A clamp's steel arm turns on a fixed pin between two aluminium walls. One collar on each side must guide the arm sideways and keep it off the aluminium. Datum: pin axis and the clamp's middle plane.
- Pin: 7 mm h6, standing still.
- Arm hub: hardened and ground, side face 6.0 mm from the middle plane, 11.5 mm across.
- Housing: flat seat 8.6 mm from the middle plane, 13 mm across, sunk into a wall that lies 6.2 mm from the middle plane. The housing's front face cuts through this seat 5.5 mm from the pin's axis; the space before it is free.
- Total end float of the arm: 0.1 to 0.3 mm.
- Motion: 120° back and forth, greased for life, in weld dust.
- Yearly need: 2,400.

The end float sets the thickness. Between hub and seat lie 2.6 mm; a 2.5 mm collar leaves 0.1 mm on each side, 0.2 mm in all. Its face then lies 6.1 mm from the middle plane, 0.1 mm proud of the aluminium wall, so the hub meets the collar first. Both faces are ground, because a collar a few hundredths off would use up the tolerance.

At 12 mm outside, the collar covers the whole 11.5 mm hub face and drops freely into the 13 mm seat. Its rim shows through the front opening and stands 0.5 mm past the housing's face, where nothing is in its way. The 7.1 mm bore slips over the pin, with 0.3 mm chamfers to lead it on.

The arm is hardened and dust will get in, so the collar is hardened too: 100Cr6, turned from bar, then ground. No fastening is needed, as hub and seat shut it in.

CAD program (build123d, mm):

```python
"""Thrust collar. z is the pin's axis: the face at z = 0 lies on the housing's seat, 8.6 mm from the middle plane, and z runs toward the arm."""

from build123d import *

COLLAR_D, COLLAR_BORE, COLLAR_T = 12, 7.1, 2.5  # the hub has 0.12 to 0.28 of end float between the collars
LEAD = 0.3
d = COLLAR_D
bore = COLLAR_BORE
thickness = COLLAR_T
outer_break = 0.0
inner_break = LEAD

with BuildPart() as solid:
    Cylinder(d / 2, thickness, align=(Align.CENTER, Align.CENTER, Align.MIN))
    if outer_break:
        chamfer(solid.edges().filter_by(GeomType.CIRCLE), outer_break)
    Hole(bore / 2)
    if inner_break:
        chamfer(solid.edges().filter_by(GeomType.CIRCLE).group_by(SortBy.RADIUS)[0], inner_break)

result = solid.part
```
